In a thermal cycler, a sliding cover brings a hot platen over a 96-well plate and then lowers it. The carrier holds the platen inside that cover. Datum: centre of the platen's underside, platen at its lowest in the carrier; y to the rear.

- Platen: 116 x 76 x 8 at 105 °C, with a 1.5 mm heater on top. It floats up 7.5 on four springs that press up to 98 N.
- Its four 4 mm pins point sideways at y = ±12, height 4, and end at x = ±72.
- The plate, 127.76 x 85.48, enters from below.
- A yoke with inner faces at x = ±74 carries the part on four rollers with M3 studs, 6 long, at y = ±30, height 12.5. Slanted slots push them down 10 over 13.5 of travel.
- Two fixed posts, 8 mm in diameter at x = ±69, stop it at y = -48.
- A return spring of 15 mm diameter bears at y = 52, height 10.
- The cover's roof is 21.5 above the datum.
- Heater leads leave to the rear.
- Fingers and cover must be shielded from the heat. 300 a year.

Phenolic laminate insulates and stays stiff beside a platen at 105 °C, where many plastics soften. At 300 a year I mill it from block, from below, from both sides and from the rear.

It is a box of 146 x 104 x 20 mm, open below. That leaves 1 mm a side in the yoke and 1.5 under the cover's roof. The cavity of 130 x 88 lets the plate in with just over 1 mm a side. It is 17 deep: 8 for the platen, 1.5 for the heater and 7.5 of float, so the 3 mm roof is also the upper stop.

The side walls are 8 thick, because they hold the roller studs and meet the stop posts end-on. Slots in them, 4.2 wide and 12 high, guide the platen's pins and carry them at the bottom.

The front wall needs only 4 mm. The rear one has 12, for a 4 mm deep seat that centres the return spring. A 10 mm hole beside it passes the heater's leads.

The part in FreeCAD (millimetres):

```python
"""Platen carrier. An insulating box, open below, that keeps fingers and the cover off the hot platen.

The brief's datum, the centre of the platen's underside, lies here at (0, PLATEN_Y, PLATEN_Z) = (0, 116.5, 189.5).
"""

import FreeCAD as App
import Part
from FreeCAD import Vector

RIGHT = Vector(1, 0, 0)
REAR = Vector(0, 1, 0)
UP = Vector(0, 0, 1)
SIDES = (-1, 1)

TRENCH = (130, 88)
COVER_TRAVEL = 130
YOKE_X = 77
YOKE_T = 3
CAM_RUN = 13.5
CAM_Z = 202
PLATEN_Y = COVER_TRAVEL - CAM_RUN
PLATEN_Z = 189.5
PLATEN_FLOAT = 7.5
CARRIER_Y, CARRIER_TOP, RETURN_SEATS = (PLATEN_Y - 48, PLATEN_Y + 56), PLATEN_Z + 20, (PLATEN_Y + 52, PLATEN_Y + 104)
ROLLERS, PLATEN_PINS = [(PLATEN_Y + s * 30, CAM_Z) for s in SIDES], [(PLATEN_Y + s * 12, PLATEN_Z + 4) for s in SIDES]
RETURN_Z = PLATEN_Z + 10


def flanks(x, points, out=1):
    """Points at (y, z) on both sides, each with its direction, outward or inward."""
    return [(Vector(s * x, y, z), Vector(s * out, 0, 0)) for s in SIDES for y, z in points]


def rounded_box(low, high, axis, r):
    """A box between two corners, its edges along the axis rounded."""
    size = high - low
    box = Part.makeBox(size.x, size.y, size.z, low)
    edges = [e for e in box.Edges if abs(e.tangentAt(e.FirstParameter).dot(axis)) > 0.99]
    return box.makeFillet(r, edges)


def blind(at, out, d, depth):
    """A drilled hole with its point."""
    bore = Part.makeCylinder(d / 2, depth, at, -out)
    point = Part.makeCone(d / 2, 0, 0.3 * d, at - out * depth, -out)
    return bore.fuse(point)


def stud_seats(places, depth):
    """M3 holes for the studs of the rollers."""
    seats = []
    for at, out in places:
        seats.append(Part.makeCylinder(3 / 2, depth, at, -out))
        seats.append(Part.makeCylinder(2.5 / 2, depth + 0.9, at, -out))
    return seats


half = YOKE_X - YOKE_T - 1
carrier = rounded_box(Vector(-half, CARRIER_Y[0], PLATEN_Z), Vector(half, CARRIER_Y[1], CARRIER_TOP), UP, 2)

length, width = TRENCH
carrier = carrier.cut(rounded_box(
    Vector(-length / 2, PLATEN_Y - width / 2, PLATEN_Z),
    Vector(length / 2, PLATEN_Y + width / 2, CARRIER_TOP - 3),
    UP, 4.5))

slot_w, slot_h = 4.2, 4.5 + PLATEN_FLOAT
for y, z in PLATEN_PINS:
    middle = z + PLATEN_FLOAT / 2 + 0.25
    carrier = carrier.cut(rounded_box(
        Vector(-half, y - slot_w / 2, middle - slot_h / 2),
        Vector(half, y + slot_w / 2, middle + slot_h / 2),
        RIGHT, 2))

for seat in stud_seats(flanks(half, ROLLERS), 9):
    carrier = carrier.cut(seat)

carrier = carrier.cut(blind(Vector(0, CARRIER_Y[1], RETURN_Z), REAR, 15.5, CARRIER_Y[1] - RETURN_SEATS[0]))
carrier = carrier.cut(Part.makeCylinder(10 / 2, CARRIER_Y[1] - PLATEN_Y, Vector(-25, PLATEN_Y, PLATEN_Z + 11), REAR))  # passes the heater's leads

result = carrier.removeSplitter()
Part.show(result)
```
